Job: the inboard half of a ladder hinge's blade, the member that turns inside a fork and is locked there by two pins. A mirrored shell lies against it across the hinge's middle plane.

Angles are about the hinge axis, from the direction of this shell's leg, positive toward its own rail.

- Pivot 16 mm across, on which the blade turns.
- Pins 9 mm across at radius 27.5. Folded, they stand at 23 and -92 degrees; the blade must also lock after 36 and 180 degrees of opening, which shifts them by as much the negative way.
- Fork's inner face: 2.8 mm off the middle plane to radius 33.8, and 5.3 beyond 37.3. A flange comes in to radius 48. Folded, it stands only between -2 and -85 degrees, and it shifts with the pins.
- Rail: centreline 37.5 mm to the side of the axis, 19 x 55.2 mm inside, free from 60 to 124.8 mm below it. Each wall that a shell lies on has four 5.3 mm screw holes, 19 mm to each side of the centreline, 69 and 111 mm below the axis.
- 3.1 kN at each pin, in rain and dust.
- 40,000 a year.

Three positions of two pins make six holes on one circle. They fall at 23, -13, -157, -92, -128 and 88 degrees. The closest two are 29 degrees apart, which leaves 13.8 - 9.2 = 4.6 mm of metal between them, so one row is enough.

The shell is pressed from 2.5 mm S355 strip and zinc plated. Each pin bears on it with 3,100/(9 x 2.5) = 138 MPa. The holes are pierced after drawing: 9.2 mm for the pins, and 16.25 mm for the pivot, so that the blade turns freely.

The head has a radius of 46 mm, inside the fork's flange. Its face lies at 2.6 mm and steps up to 5.1, which keeps 0.2 mm from the fork. Past radius 48 it ramps up to 9.5 mm, where the leg meets the rail's wall. The leg is 54.4 mm wide with a tapered end, and has four tapped M5 holes for screws from outside the rail.

The model, in FreeCAD:

```python
"""Inboard blade shell.

The hinge axis is z, with z = 0 on the middle plane, and the leg runs toward -y.
PIN_ANGLES are taken from the fork's leg, so their signs are opposite to the blade's.
"""

import FreeCAD as App
import Part
from FreeCAD import Vector
from math import atan2, cos, radians, sin, sqrt, tan

OPENING, STRAIGHT = 36, 180
FIRST_RUNG = 139
RAIL_Y = 37.5
RAIL_W = 22
RAIL_D = 60
RAIL_SIDE, RAIL_EDGE = 1.5, 2.4  # walls
SCREW_AT = [(side * 19, down) for side in (-1, 1) for down in (69, 111)]
SCREW_D = 5
INNER_RUNG = 28
SWELL = 0.2
WINDOW = INNER_RUNG + 2 * SWELL
SHEET, SEAM, CORNER_R = 2.5, 0.1, 4.5
HEAD_R, FLANK, THROAT_R, HIP_R = 46, 20, 9, 30
LEG_W, LEG_H, LEG_SEAM = RAIL_D - 2 * RAIL_EDGE - 0.8, RAIL_W / 2 - RAIL_SIDE, 0.5
LEG_END, LEAD_L, LEAD_SLOPE = FIRST_RUNG - WINDOW / 2 - 0.3, 7, 10
DISH_R, DISH_SLOPE, DISH_DEEP, RAMP_FROM, RAMP_TO, RAMP_R = 34, 3.5, 2.5, 48, 59, 8
BLADE_Z = SEAM + SHEET
TRIM_SLANT = 15  # the way the trimming cams come in
PIN_CIRCLE, PIN_ANGLES = 27.5, (-23, 92)
PIN_HOLE = 9.2
PIVOT_D = 16
PIVOT_PLAY = 0.25  # in the blade shells, which turn on it


def polar(radius, angle):
    """A place on a hinge shell, by its angle from the leg."""
    return Vector(radius * sin(radians(angle)), -radius * cos(radians(angle)), 0)


INDEX_HOLES = [polar(PIN_CIRCLE, -a - opening) for a in PIN_ANGLES for opening in (0, OPENING, STRAIGHT)]
LEG_HOLES = [Vector(RAIL_Y + across, -down, 0) for across, down in SCREW_AT]

BELOW = 12  # the pressed forms run on so far under the middle plane, where they are trimmed
END = LEAD_L - LEG_END  # where the lead at the tip of the leg begins


def tangent_arc(start, tangent, end):
    """An arc between two points that leaves the first along a unit tangent."""
    chord = end - start
    halfway = tangent * chord.Length + chord
    middle = start + halfway * (chord.Length / halfway.Length) ** 2
    return Part.Arc(start, middle, end).toShape()


def dished(inset):
    """A round body under the dish and the ramp, with its corners rounded."""
    rim = BLADE_Z + DISH_DEEP
    centre = Vector(0, 0, BLADE_Z - inset)
    last = centre
    edges = []
    for (x0, z0), (x1, z1), r in (
        ((DISH_R, BLADE_Z), (DISH_R + DISH_SLOPE, rim), CORNER_R),
        ((RAMP_FROM, rim), (RAMP_TO, LEG_H), RAMP_R),
    ):
        slope = atan2(z1 - z0, x1 - x0)
        t = r * tan(slope / 2)
        along, up = t * cos(slope), t * sin(slope)
        dx, dz = inset * sin(slope), -inset * cos(slope)
        foot = Vector(x0 - t, 0, z0 - inset)
        rise_from = Vector(x0 + along + dx, 0, z0 + up + dz)
        rise_to = Vector(x1 - along + dx, 0, z1 - up + dz)
        top = Vector(x1 + t, 0, z1 - inset)
        edges += [
            Part.makeLine(last, foot),
            tangent_arc(foot, Vector(1, 0, 0), rise_from),
            Part.makeLine(rise_from, rise_to),
            tangent_arc(rise_to, Vector(cos(slope), 0, sin(slope)), top),
        ]
        last = top
    edges += Part.makePolygon([
        last,
        Vector(2 * LEG_END, 0, LEG_H - inset),
        Vector(2 * LEG_END, 0, -2 * BELOW),
        Vector(0, 0, -2 * BELOW),
        centre,
    ]).Edges
    body = Part.Face(Part.Wire(edges)).revolve(Vector(0, 0, 0), Vector(0, 0, 1), 360)
    return body.rotated(Vector(0, 0, 0), Vector(0, 0, 1), 180)  # keeps the seam out of the ramp


def lead_section(run, inset):
    """The section of the leg's tapered tip, at a distance run along it."""
    less = inset + run * tan(radians(LEAD_SLOPE))
    half, top, r = LEG_W / 2 - less, LEG_H - less, CORNER_R - inset

    def at(x, z):
        return Vector(RAIL_Y + x, END - run, z)

    return Part.Wire([
        Part.makeLine(at(-half, -BELOW), at(-half, top - r)),
        tangent_arc(at(-half, top - r), Vector(0, 0, 1), at(-half + r, top)),
        Part.makeLine(at(-half + r, top), at(half - r, top)),
        tangent_arc(at(half - r, top), Vector(1, 0, 0), at(half, top - r)),
        Part.makeLine(at(half, top - r), at(half, -BELOW)),
        Part.makeLine(at(half, -BELOW), at(-half, -BELOW)),
    ])


def is_wall(face):
    """Whether a face is upright, and not the one at the end of the leg."""
    u0, u1, v0, v1 = face.ParameterRange
    normal = face.normalAt((u0 + u1) / 2, (v0 + v1) / 2)
    return abs(normal.z) < 0.01 and face.CenterOfMass.y > END + 1


def shell_form(inset):
    """The outside of a hinge shell before it is trimmed, or with an inset its inside."""
    head = HEAD_R - inset
    inner, outer = RAIL_Y - LEG_W / 2 + inset, RAIL_Y + LEG_W / 2 - inset
    touch = polar(head, 90 + FLANK)
    hip_y = touch.y - (outer - touch.x) / tan(radians(FLANK))
    hip_t = (HIP_R - inset) * tan(radians(FLANK / 2))
    # centre of the throat's rounding
    throat_x = inner - THROAT_R - inset
    throat_y = -sqrt((HEAD_R + THROAT_R) ** 2 - throat_x**2)
    k = head / (HEAD_R + THROAT_R)

    throat_from = Vector(inner, throat_y, 0)
    throat_to = Vector(k * throat_x, k * throat_y, 0)
    flank = polar(1, FLANK)
    hip_from = Vector(outer, hip_y, 0) - flank * hip_t
    hip_to = Vector(outer, hip_y - hip_t, 0)
    edges = [
        tangent_arc(throat_from, Vector(0, 1, 0), throat_to),
        Part.Arc(throat_to, Vector(-head, 0, 0), touch).toShape(),
        Part.makeLine(touch, hip_from),
        tangent_arc(hip_from, flank, hip_to),
    ]
    edges += Part.makePolygon([hip_to, Vector(outer, END, 0), Vector(inner, END, 0), throat_from]).Edges
    outline = Part.Face(Part.Wire(edges))
    outline.translate(Vector(0, 0, -BELOW))
    form = outline.extrude(Vector(0, 0, 2 * BELOW)).common(dished(inset))

    # the upper edges of all the walls but the one at the end of the leg
    upper = [e for f in form.Faces if is_wall(f) for e in f.Edges if e.BoundBox.ZMin > 0]
    form = form.makeFillet(CORNER_R - inset, upper)
    lead = Part.makeLoft([lead_section(run, inset) for run in (0, LEAD_L + BELOW)], True)
    return form.fuse(lead)


trim = Part.makeBox(2 * LEG_END, 2 * LEG_END, BELOW, Vector(-LEG_END, -LEG_END, SEAM))
holes = [Part.makeCylinder((PIVOT_D + PIVOT_PLAY) / 2, 2 * BELOW)]
holes += [Part.makeCylinder(PIN_HOLE / 2, 2 * BELOW, place) for place in INDEX_HOLES]
holes += [Part.makeCylinder(SCREW_D / 2, 2 * BELOW, place) for place in LEG_HOLES]
leg_trim = Part.makeBox(2 * LEG_W, LEG_END, 2 * LEG_SEAM, Vector(-LEG_W, -LEG_END, -LEG_SEAM))
leg_trim.Placement = App.Placement(
    Vector(RAIL_Y, -RAMP_FROM, 0), App.Rotation(Vector(0, 0, 1), TRIM_SLANT)
)

piece = shell_form(0).cut(shell_form(SHEET)).common(trim).cut(holes).cut(leg_trim).removeSplitter()

result = piece.mirror(Vector(0, 0, 0), Vector(1, 0, 0))
Part.show(result)
```
